A robot arm's supply leads enter at the back of its cast base. This part makes the room between the base and the flat 4.8 mm panel that carries the connectors. Measure x from the middle and z up from the base's underside, seen from behind.

- The base's flat rear face is 480 mm wide up to z = 88 and narrows to 295 mm at z = 156. Its opening spans x ±115, z 30 to 118.
- M6 threads in the base at (±135, 18) and (±135, 134) also hold the panel, by long screws.
- Panel equipment fills x −190 to 85, z 42 to 122.
- Connectors reach 18 mm in from the panel's outer face; 16 mm leads need at least 50 mm more to turn.
- A 1 mm gasket lies on each side. IP54.
- An M6 earth terminal needs bare metal inside, clear of the equipment.
- 1,000 a year.

The part is a deep frame, open at both ends, with an outline that narrows at the top to stay on the base's face. I cast it in aluminium A356 in sand: a core forms the whole inside, and 1,000 a year suits a pattern.

It is 476 mm wide, 144 high and 72 deep. With panel and gaskets, that leaves about 60 mm behind the connectors for the leads to turn. Walls are 6 mm and lean 1.5° so that the pattern draws. Both rims are milled flat, from 3 mm of stock, for the gaskets.

Four columns, 20 mm across with 7 mm holes, take the long screws, so tightening them loads the columns and not the thin walls. A lug on the right-hand wall at (216, 50) has a 16 mm spot face and an M6 thread for the earth terminal, well away from the panel's equipment.

CAD program (build123d, mm):

```python
"""Connector box. X is the brief's x and Y is its z (up); Z runs away from the base, from 0 at the rim on the base's gasket."""

import math
from typing import NamedTuple
from build123d import *

SUB = Mode.SUBTRACT
PITCH = {3: 0.5, 4: 0.7, 5: 0.8, 6: 1, 8: 1.25, 10: 1.5, 12: 1.75, 16: 2, 20: 2.5}
STOCK = 3  # left on a cast face that is machined
DRAFT = 1.5
BORED, MILLED = 100, 0.06  # a seat too large for the boring head is milled, and this much wider
BREAK = 0.5  # chamfer at the mouths of seats and slots
LEAD_ANGLE = 30


class Cut(NamedTuple):
    """A machined feature on the face that looks along way, at level. Spots are in the two other coordinates."""
    kind: str  # face, seat (a fit), recess, drill, tap, ream, slot (for a pin), track (a groove), or behind: the back of a flange, in to d
    way: str
    level: float
    spots: list  # for a face: the circles that its outline runs round; for a track: its floor; for a slot: the centres of its two ends
    d: float = 0
    depth: float = 0
    over: float = 0  # it starts this far above the face
    pitch: float = 0  # of a fine thread
    frame: Location = Location()
    lead: float = 0  # length of a seat's lead-in for a seal


def polar(r, angle, centre=(0, 0)):
    return centre[0] + r * math.cos(math.radians(angle)), centre[1] + r * math.sin(math.radians(angle))


def moved(spots, by):
    return [(a + by[0], b + by[1], *rest) for a, b, *rest in spots]


def inset(circles, by):
    return [(a, b, r - by) for a, b, r in circles]


BOX_DEPTH = 72
BOX = [(220, 22, 18), (220, 76, 18), (143, 130, 18), (-143, 130, 18), (-220, 76, 18), (-220, 22, 18)]
BOX_SCREWS = [(y, z) for y in (-135, 135) for z in (18, 134)]
BOX_EARTH, BOX_EARTH_LEVEL = (216, 50), 27  # on a lug inside the box


def point(way, level, a, b):
    return Vector({"X": (level, a, b), "Y": (a, level, b), "Z": (a, b, level)}[way[1]])


def sign(way):
    return 1 if way[0] == "+" else -1


def on(way, level, spot=(0, 0), turn=0):
    """The place on a face whose Z looks along way."""
    return Plane(point(way, level, *spot), point(way, 0, *polar(1, turn)), point(way, sign(way), 0, 0)).location


def arcs(circles):
    """Start, middle and end of each arc of a line that runs anticlockwise round circles; a negative radius is a hollow."""
    normals = [math.degrees(math.atan2(q[1] - p[1], q[0] - p[0]) - math.acos((p[2] - q[2]) / math.dist(p[:2], q[:2]))) for p, q in zip(circles, circles[1:] + circles[:1])]
    out = []
    for (a, b, r), came, goes in zip(circles, normals[-1:] + normals, normals):
        turn = (goes - came) % 360 - 360 * (r < 0)
        out.append([polar(r, came + turn * f, (a, b)) for f in (0, 0.5, 1)])
    return out


def outline(circles, way="+Z", level=0):
    if len(circles) == 1:
        return Face(Wire.make_circle(circles[0][2], Plane(on(way, level, circles[0][:2]))))
    bends = [[point(way, level, *p) for p in arc] for arc in arcs(circles)]
    return Face(Wire([e for p, q in zip(bends, bends[1:] + bends[:1]) for e in (Edge.make_three_point_arc(*p), Edge.make_line(p[2], q[0]))]))


def pad(circles, way, level, height, edge=0, draft=DRAFT):
    """An outline raised along way with draft, its far edge rounded."""
    top = level + sign(way) * height
    solid = Solid.make_loft([outline(circles, way, level).outer_wire(), outline(inset(circles, height * math.tan(math.radians(draft))), way, top).outer_wire()], True)
    if not edge:
        return solid
    return solid.fillet(edge, solid.faces().sort_by(Axis((0, 0, 0), point(way, sign(way), 0, 0)))[-1].edges())


def prism(circles, way, level, height, mode=Mode.ADD):
    extrude(outline(circles, way, level), height, point(way, sign(way), 0, 0), mode=mode)


def spun(points, at=Location()):
    """A solid of revolution from (r, z) or (r, z, radius of that corner)."""
    face = Face(Wire.make_polygon([(p[0], 0, p[1]) for p in points]))
    for r, z, blend in (p for p in points if len(p) == 3):
        face = face.fillet_2d(blend, [face.vertices().sort_by_distance((r, 0, z))[0]])
    return Solid.revolve(face, 360, Axis.Z).moved(at)


def rod(d, z0, z1, at=Location()):
    return Solid.make_cylinder(d / 2, z1 - z0, Plane((0, 0, z0))).moved(at)


def tap_drill(cut):
    """Diameter and depth of the hole under a thread."""
    pitch = cut.pitch or PITCH[cut.d]
    return round(cut.d - pitch + 0.01, 1), cut.depth + 2 * pitch


def as_cut(cut):
    return round(cut.d + MILLED * (cut.kind == "seat" and cut.d > BORED), 3)


def flare(lead):
    """How much a lead-in widens its seat, a side."""
    return round(lead * math.tan(math.radians(LEAD_ANGLE)), 3)


def slot_outline(ends, r):
    return [(*end, r) for end in ends]


def machine(cuts):
    """Takes faces, seats and holes out of the part being built."""
    for cut in cuts:
        r = as_cut(cut) / 2
        if cut.kind == "face":
            tool = Solid.extrude(outline(cut.spots, cut.way, cut.level), point(cut.way, sign(cut.way) * (cut.over or 2 * STOCK), 0, 0))
            add(tool.moved(cut.frame), mode=SUB)
            continue
        if cut.kind == "track":
            extrude(on(cut.way, cut.level) * cut.spots[0], cut.over, point(cut.way, sign(cut.way), 0, 0), mode=SUB)
            continue
        if cut.kind == "behind":
            add(spun([(r, -cut.depth), (r + 30, -cut.depth), (r + 30, -cut.depth - 2 * STOCK), (r, -cut.depth - 2 * STOCK)], on(cut.way, cut.level)), mode=SUB)
            continue
        if cut.kind == "slot":
            for ends in cut.spots:
                prism(slot_outline(ends, r), cut.way, cut.level - sign(cut.way) * cut.depth, cut.depth, SUB)
                add(pad(slot_outline(ends, r - BREAK), cut.way, cut.level - sign(cut.way) * 2 * BREAK, 3 * BREAK, draft=-45), mode=SUB)
            continue
        wall = [(r, cut.over), (r, -cut.depth)]
        if cut.kind == "seat":
            wall = [(r + (flare(cut.lead) or BREAK), 0), (r, -(cut.lead or BREAK)), (r, -cut.depth)]
        if cut.kind == "tap":
            core, deep = tap_drill(cut)
            wall += [(core / 2, -cut.depth), (core / 2, -deep)]
        tool = spun([(0, wall[0][1]), *wall, (0, wall[-1][1])])
        add([tool.moved(cut.frame * on(cut.way, cut.level, spot)) for spot in cut.spots], mode=SUB)


def connector_box_skin():
    return pad(BOX, "+Z", -STOCK, BOX_DEPTH + 2 * STOCK)


def connector_box_room():
    with BuildPart() as part:
        add(pad(inset(BOX, 6), "+Z", -STOCK - 1, BOX_DEPTH + 2 * STOCK + 2))
        add([rod(20, -10, BOX_DEPTH + 10, Pos(*spot)) for spot in BOX_SCREWS], mode=SUB)
        add(pad(moved([(0, 0, 12), (20, 0, 12)], BOX_EARTH), "+Z", -10, 10 + BOX_EARTH_LEVEL + STOCK), mode=SUB)
    return part.part


CONNECTOR_BOX_CUTS = [Cut("face", "-Z", 0, inset(BOX, -30)), Cut("face", "+Z", BOX_DEPTH, inset(BOX, -30)), Cut("drill", "+Z", BOX_DEPTH, BOX_SCREWS, 7, BOX_DEPTH),
                      Cut("recess", "+Z", BOX_EARTH_LEVEL + STOCK, [BOX_EARTH], 16, STOCK), Cut("tap", "+Z", BOX_EARTH_LEVEL, [BOX_EARTH], 6, 14)]  # the earth terminal's seat stays bare

with BuildPart() as part:
    add(connector_box_skin())
    add(connector_box_room(), mode=SUB)
    machine(CONNECTOR_BOX_CUTS)

result = part.part
```
